- Beds a drone's soft pouch cell: one below it, and an identical one above.
- The cell's body is 20 x 23 mm with edges rounded to 1.2 mm, so its flat faces are 17.6 x 20.6 mm. It must not be dented, and it swells a little with age.
- Below: a flat plastic floor, 0.5 mm from the cell. The cell must stay fixed to it.
- Above: the edge of a camera module, 0.45 mm from the cell, over the front end. Nothing may stick to it.
- In a hard landing the 6.5 g cell presses with about 5 N.
- 400,000 a year.

The cell must be held and cushioned in half a millimetre, which suits double-sided foam tape, 0.5 mm thick. Die cutting gives both places the same piece. The lower one sticks to floor and cell. The upper one keeps its top liner, so the camera rests on it without being glued, and it is squeezed by 0.05 mm there.

At 17.5 x 20 mm the pad just fits the flat of the pouch, so below the cell it doesn't bear on the rounded edges. The upper one is set a little forward to reach under the camera. With 350 mm² of foam, 5 N gives about 0.014 MPa, a gentle pressure for a pouch. The corners are rounded to 1.5 mm.

The model, in build123d:

```python
"""Cell pad."""

from build123d import *

PAD_SIZE, PAD_T, PAD_CORNER = (17.5, 20), 0.5, 1.5
size = PAD_SIZE
thickness = PAD_T
corner = PAD_CORNER

with BuildPart() as pad:
    with BuildSketch():
        RectangleRounded(*size, corner)
    extrude(amount=thickness)

result = pad.part
```
